- The upright of a sprue picker. It carries a swinging beam on a level shaft, and hoses and cables run inside it.
- Datum: column axis; z from the platen; the beam lies toward −x.
- Base: collar face at z = 106, four M8 screws on a 42 mm radius, 60 mm pilot standing 4 mm high; it stays still while the column turns 90° round it.
- Swing shaft along x at z = 514. Front bearing 62 × 16 mm, outer face at x = −58, locates the shaft; its retainer has four M4 screws on a 39.5 mm radius. Rear bearing 52 × 15 mm starts at x = 22, must float, and goes in from behind with its locknut. The beam's valve plate swings round the head, 50 mm from the shaft's axis.
- Swing cylinder's pin: M14x1.5, seat at x = −64, z = 123, 630 N. The cylinder's two 6 mm hoses and two switch leads come out through a bush for a 24 mm hole, at z = 222, 40° from −x toward −y.
- Conduit gland: M32x1.5, at the back, z = 322.
- Control box: face at y = −56, M6 at x = ±19, z = 142 and 268; its cables pass at x = 0, z = 205.
- Air filter: face at y = 52, M5 at x = ±19, z = 274; its 8 mm tube goes in at x = 0, z = 240.
- Bending at the front bearing: 300 N·m.
- 400 a year.

Hoses inside, bosses on four sides and a bearing head on top call for one hollow piece. A cored sand casting in A356 gives it without welding, and only the seats, faces and holes are machined afterwards. The outside is painted.

The mould parts along the middle plane, and the flanks lean 1.5° from there. The body narrows from 112 mm at the base to 82 mm across the waist, with 7 mm walls. At the plain waist, 300 N·m gives about 300,000 / (π × 37² × 7) = 10 MPa.

The head is 96 mm in diameter and 116 mm long. The front bearing sits against a shoulder, with four M4 threads round it for a retainer. The rear seat is open at both ends, so its bearing slides in from behind and floats. A 55 mm bore behind it makes room for the locknut.

CAD program (FreeCAD, mm):

```python
"""Column."""

import math

import FreeCAD as App
import Part
from FreeCAD import Vector

X, Y, Z = Vector(1, 0, 0), Vector(0, 1, 0), Vector(0, 0, 1)
COARSE = {3: 0.5, 4: 0.7, 5: 0.8, 6: 1, 8: 1.25, 10: 1.5, 12: 1.75, 16: 2}  # ISO 261
EDGE = 0.5
BLEND = 2.5  # where bosses meet a casting
TIGHT = 0.02  # interference of bearing rings and pins


def turned(face, at, way):
    """A full turn of a face, with its outside facing out."""
    solid = face.revolve(at, way, 360)
    return solid if solid.Volume > 0 else face.revolve(at, -way, 360)


def bore(at, way, profile):
    """A round cutter from (radius, depth) points, mouth first."""
    points = [(0, profile[0][1]), *profile, (0, profile[0][1])]
    half = Part.Face(Part.makePolygon([Vector(r, 0, z) for r, z in points]))
    cutter = turned(half, Vector(0, 0, 0), Z)
    cutter.Placement = App.Placement(Vector(at), App.Rotation(Z, way))
    return cutter


def drilled(at, way, d, depth):
    return bore(at, way, [(d / 2, -0.3), (d / 2, depth + 0.3), (0, depth + 0.3)])


def tapped(at, way, d, depth, through=False, pitch=None):
    if through:
        return drilled(at, way, d, depth)
    pitch = pitch or COARSE[d]
    r, tip = d / 2, round(d - pitch + 0.001, 1) / 2
    core_depth = depth + 3 * pitch
    return bore(at, way, [(r, -0.3), (r, depth), (tip, depth), (tip, core_depth), (0, core_depth + 0.36 * tip)])


def fitted(at, way, d, depth):
    """An H7 hole, reamed or bored."""
    r = d / 2
    return bore(at, way, [(r + EDGE, -0.3), (r + EDGE, 0), (r, EDGE), (r, depth), (0, depth)])


def polar(radius, degrees, z=0):
    return Vector(radius * math.cos(math.radians(degrees)), radius * math.sin(math.radians(degrees)), z)


AXIS_Z = 514  # swing axis and middle of the beam, above the platen
FOOT_H = 86
PILOT_D = 60
PILOT_H = 4
COLLAR_T = 20
COLUMN_Z = FOOT_H + COLLAR_T
BASE_BOLTS = [polar(42, a) for a in (45, 135, 225, 315)]
COLUMN_ROWS = [(COLUMN_Z - 3, -56, 56, 56, 2), (114, -55, 55, 55, 2), (134, -52, 53, 51, 2.1), (200, -51, 48, 46, 2.3), (320, -50, 41, 43, 2.5),
               (400, -49, 36, 41, 2.6), (438, -50, 37, 41, 2.6), (462, -53, 45, 40, 2.6), (486, -55, 52, 37, 2.8), (AXIS_Z, -55, 53, 33, 2.8)]
COLUMN_ROOM = [(COLUMN_Z + 14, -28, 28, 28, 2), (140, -40, 41, 39, 2.1), (165, -44, 43, 41, 2.2), (200, -44, 41, 39, 2.3), (320, -43, 34, 36, 2.5),
               (400, -42, 29, 34, 2.6), (438, -40, 27, 33, 2.6), (470, -35, 19, 29, 2.6), (AXIS_Z, -31, 13, 24, 2.6)]
HEAD_R, HEAD_X, HEAD_ROUND = 48, (-58, 58), 13
HEAD_ROOM_D, HEAD_ROOM_X, HEAD_CORE_D, BASE_CORE_D = 72, (-37, 17), 40, 54
FRONT_BEARING = (30, 62, 16)
REAR_BEARING = (25, 52, 15)
NUT_ROOM_D = 55
NUT_ROOM_X = 40
PIVOT_Z, PIVOT_FACE, PIVOT_BOSS = 123, -64, 30
CONDUIT_Z = 322
CONDUIT_FACE = 56
CONDUIT_BOSS = 48
BOX_BACK, BOX_PADS, PAD, BOX_WAY_Z, BOX_WAY_BOSS = -56, (142, 268), (56, 22), 205, 36
FILTER_FACE, FILTER_PAD_Z, FILTER_Z, PAD_SCREW_X = 52, 274, 240, 19
RETAINER_BORE = 54
RETAINER_SCREWS = [polar(39.5, a) for a in (45, 135, 225, 315)]
COLUMN_SEATS = [fitted((HEAD_X[0], 0, AXIS_Z), X, FRONT_BEARING[1] - TIGHT, FRONT_BEARING[2]),
                fitted((HEAD_ROOM_X[1], 0, AXIS_Z), X, REAR_BEARING[1], NUT_ROOM_X - HEAD_ROOM_X[1]),
                fitted((HEAD_X[1], 0, AXIS_Z), -X, NUT_ROOM_D, HEAD_X[1] - NUT_ROOM_X),
                fitted((0, 0, COLUMN_Z), Z, PILOT_D, PILOT_H + 0.5)]
REAR_MOUTH_R = REAR_BEARING[1] / 2 + EDGE
REAR_MOUTH = bore((NUT_ROOM_X, 0, AXIS_Z), -X, [(REAR_MOUTH_R + 0.3, -0.3), (REAR_MOUTH_R - 1, 1), (0, 1)])
SHOULDER_D, SHOULDER_X = 55, HEAD_ROOM_X[0] + 3
RETAINER_TAPS = [tapped((HEAD_X[0], p.x, AXIS_Z + p.y), X, 4, 10) for p in RETAINER_SCREWS]
PIVOT_TAP = tapped((PIVOT_FACE, 0, PIVOT_Z), X, 14, 23, pitch=1.5)
CONDUIT_TAP = tapped((CONDUIT_FACE, 0, CONDUIT_Z), -X, 32, 27, through=True, pitch=1.5)
BOX_TAPS = [tapped((s * PAD_SCREW_X, BOX_BACK, z), Y, 6, 12) for z in BOX_PADS for s in (-1, 1)]
FILTER_TAPS = [tapped((s * PAD_SCREW_X, FILTER_FACE, FILTER_PAD_Z), -Y, 5, 10) for s in (-1, 1)]
HOSE_WAY = drilled(polar(58, 220, 222), polar(1, 40), 24, 20)
COLUMN_HOLES = [*COLUMN_SEATS, *RETAINER_TAPS, PIVOT_TAP, CONDUIT_TAP, *BOX_TAPS, *FILTER_TAPS, HOSE_WAY,
                drilled((0, BOX_BACK, BOX_WAY_Z), Y, 22, 20), drilled((0, 47, FILTER_Z), -Y, 12, 11),
                *[tapped(p + Z * COLUMN_Z, Z, 8, 16) for p in BASE_BOLTS]]
DRAFT = 1.5
LEAN = math.tan(math.radians(DRAFT))


def frame(at, x, way):
    """A placement with its x along x and its z along way."""
    return App.Placement(at, App.Rotation(x, way.cross(x), way, "ZXY"))


def rounded(corners):
    """A level face at the swing axis from (u, v, corner radius) points. Rounded corners are square ones."""
    points = [Vector(u, v, AXIS_Z) for u, v, _ in corners]
    count = len(points)
    ends, arcs = [], []
    for i, p in enumerate(points):
        radius = corners[i][2]
        if radius:
            a = (points[i - 1] - p).normalize() * radius
            b = (points[(i + 1) % count] - p).normalize() * radius
            ends.append((p + a, p + b))
            arcs.append(Part.Arc(p + a, p + (a + b) * (1 - math.sqrt(0.5)), p + b).toShape())
        else:
            ends.append((p, p))
            arcs.append(None)
    edges = []
    for i in range(count):
        if arcs[i]:
            edges.append(arcs[i])
        edges.append(Part.LineSegment(ends[i][1], ends[(i + 1) % count][0]).toShape())
    return Part.Face(Part.Wire(edges))


def spline_poles(points, first, last):
    """Poles of the cubic spline through points at parameters 0, 1, 2..., with the given end derivatives."""
    n = len(points) - 1
    ways = [first, *[(points[i + 1] - points[i - 1]) * 0.5 for i in range(1, n)], last]
    for _ in range(40):
        for i in range(1, n):
            ways[i] = ((points[i + 1] - points[i - 1]) * 3 - ways[i - 1] - ways[i + 1]) * 0.25
    inner = []
    for i in range(1, n):
        bend = (points[i + 1] - points[i]) * 3 - ways[i] * 2 - ways[i + 1]
        inner.append(points[i] - bend * (1 / 3))
    return [points[0], points[0] + first * (1 / 3), *inner, points[n] - last * (1 / 3), points[n]]


def section(z, x0, x1, half, n, slope):
    """A level outline, x0 to x1 long. n: 2 is an ellipse, 3 is fuller. Both sides lean in from y = 0 by slope."""
    middle, reach, edges = (x0 + x1) / 2, (x1 - x0) / 2, []
    turns = [k * math.pi / 400 for k in range(401)]
    rise = [abs(math.sin(t)) ** (2 / n) if 0 < k < 400 else 0 for k, t in enumerate(turns)]
    lean = slope * half
    for wide in (half, -half):
        fine = [Vector(middle + (reach - lean * r) * math.copysign(abs(math.cos(t)) ** (2 / n), math.cos(t)), wide * r, z) for t, r in zip(turns, rise)]
        run = [0]
        for a, b in zip(fine, fine[1:]):
            run.append(run[-1] + (b - a).Length)
        points, i = [fine[0]], 0
        for k in range(1, 12):
            s = run[-1] * k / 12
            while run[i + 1] <= s:
                i += 1
            points.append(fine[i] + (fine[i + 1] - fine[i]) * ((s - run[i]) / (run[i + 1] - run[i])))
        points.append(fine[-1])
        ways = [Vector(-lean, way * wide, 0).normalize() * (run[-1] / 12) for way in (1, -1)]
        poles = spline_poles(points, *ways)
        if wide < 0:
            poles.reverse()  # so that the outline runs one way round
        curve = Part.BSplineCurve()
        curve.buildFromPolesMultsKnots(poles, [4] + [1] * 11 + [4], [float(k) for k in range(13)], False, 3)
        edges.append(curve.toShape())
    return Part.Wire(edges)


def flowing(rows, slope=0.0, count=24):
    """A smooth upright body through rows (z, x from, x to, half width, fullness), lofted at even steps."""
    steps = [math.hypot(b[0] - a[0], max(abs(v - u) for u, v in zip(a[1:4], b[1:4]))) for a, b in zip(rows, rows[1:])]
    rates = [[(v - u) / h for u, v in zip(a, b)] for a, b, h in zip(rows, rows[1:], steps)]
    slopes = [rates[0], *([2 * p * q / (p + q) if p * q > 0 else 0 for p, q in zip(a, b)] for a, b in zip(rates, rates[1:])), rates[-1]]
    wires = []
    for i in range(count):
        s, k = i * sum(steps) / (count - 1), 0
        while k < len(steps) - 1 and s > steps[k]:
            s, k = s - steps[k], k + 1
        t, h = s / steps[k], steps[k]
        row = [(1 + 2 * t) * (1 - t) ** 2 * a + t * (1 - t) ** 2 * h * p + t * t * (3 - 2 * t) * b + t * t * (t - 1) * h * q
               for a, b, p, q in zip(rows[k], rows[k + 1], slopes[k], slopes[k + 1])]
        wires.append(section(*row, slope))
    return Part.makeLoft(wires, True, False, False, 8)


def pad_outline(width, height, z):
    """A level slot outline."""
    r, c = height / 2, (width - height) / 2
    return Part.Wire([Part.LineSegment(Vector(-c, -r, z), Vector(c, -r, z)).toShape(),
                      Part.Arc(Vector(c, -r, z), Vector(c + r, 0, z), Vector(c, r, z)).toShape(),
                      Part.LineSegment(Vector(c, r, z), Vector(-c, r, z)).toShape(),
                      Part.Arc(Vector(-c, r, z), Vector(-c - r, 0, z), Vector(-c, -r, z)).toShape()])


def pad(width, height, amount, taper):
    """A round or slot-shaped pad that narrows upwards."""
    shrink = amount * math.tan(math.radians(taper))
    if width == height:
        return Part.makeCone(width / 2, width / 2 - shrink, amount)
    return Part.makeLoft([pad_outline(width, height, 0), pad_outline(width - 2 * shrink, height - 2 * shrink, amount)], True, True)


def blended(body, boss):
    """Fuses a boss to a body and fillets the edges where they meet."""
    old = Part.Compound(body.Edges + boss.Edges)
    whole = body.fuse(boss)
    meeting = []
    for e in whole.Edges:
        point = e.valueAt(e.FirstParameter + 0.4 * (e.LastParameter - e.FirstParameter))
        if old.distToShape(Part.Vertex(point))[0] > 0.001:
            meeting.append(e)
    return whole.makeFillet(BLEND, meeting)


COLUMN_PADS = [*[(BOX_BACK, z, PAD) for z in BOX_PADS], (BOX_BACK, BOX_WAY_Z, (BOX_WAY_BOSS, BOX_WAY_BOSS)), (FILTER_FACE, FILTER_PAD_Z, PAD)]


def column_skin():
    """The column's outside."""
    head = rounded([(HEAD_X[0], 0, 0), (HEAD_X[1], 0, 0), (HEAD_X[1], HEAD_R, HEAD_ROUND), (HEAD_X[0], HEAD_R, 0)])
    skin = blended(flowing(COLUMN_ROWS, LEAN, 36), turned(head, Vector(0, 0, AXIS_Z), X))
    for x, z, way, d in ((PIVOT_FACE, PIVOT_Z, X, PIVOT_BOSS), (CONDUIT_FACE, CONDUIT_Z, -X, CONDUIT_BOSS)):
        boss = Part.makeCylinder(d / 2, 35)
        boss.Placement = frame(Vector(x, 0, z), Y, way)
        skin = blended(skin, boss)
    for y, z, size in COLUMN_PADS:
        out = math.copysign(1, y)
        boss = pad(size[0] + 2, size[1] + 2, 26, 2)
        boss.Placement = frame(Vector(0, y - out * 26, z), X, Y * out)
        skin = blended(skin, boss)
    return skin.cut(Part.makeBox(198, 198, 9, Vector(-99, -99, COLUMN_Z - 9)))


def column_room(prints=5):
    """The hollow that takes the hoses and cables, open at the base and at both ends of the head."""
    room = flowing(COLUMN_ROOM, LEAN, 30)
    room = room.fuse(Part.makeCylinder(BASE_CORE_D / 2, prints + 18, Vector(0, 0, COLUMN_Z - prints)))
    head = rounded([(HEAD_X[0] - prints, 0, 0), (HEAD_X[1] + prints, 0, 0), (HEAD_X[1] + prints, HEAD_CORE_D / 2, 0), (HEAD_ROOM_X[1], HEAD_CORE_D / 2, 0),
                    (HEAD_ROOM_X[1], HEAD_ROOM_D / 2, 5), (HEAD_ROOM_X[0], HEAD_ROOM_D / 2, 5), (HEAD_ROOM_X[0], RETAINER_BORE / 2 - 2, 0), (HEAD_X[0] - prints, RETAINER_BORE / 2 - 2, 0)])
    return room.fuse(turned(head, Vector(0, 0, AXIS_Z), X))


column = column_skin().cut(column_room())
column = column.cut(Part.makeCylinder(SHOULDER_D / 2, SHOULDER_X - HEAD_X[0], Vector(HEAD_X[0], 0, AXIS_Z), X))
for hole in [*COLUMN_HOLES, REAR_MOUTH]:
    column = column.cut(hole)

result = column.removeSplitter()
Part.show(result)
```
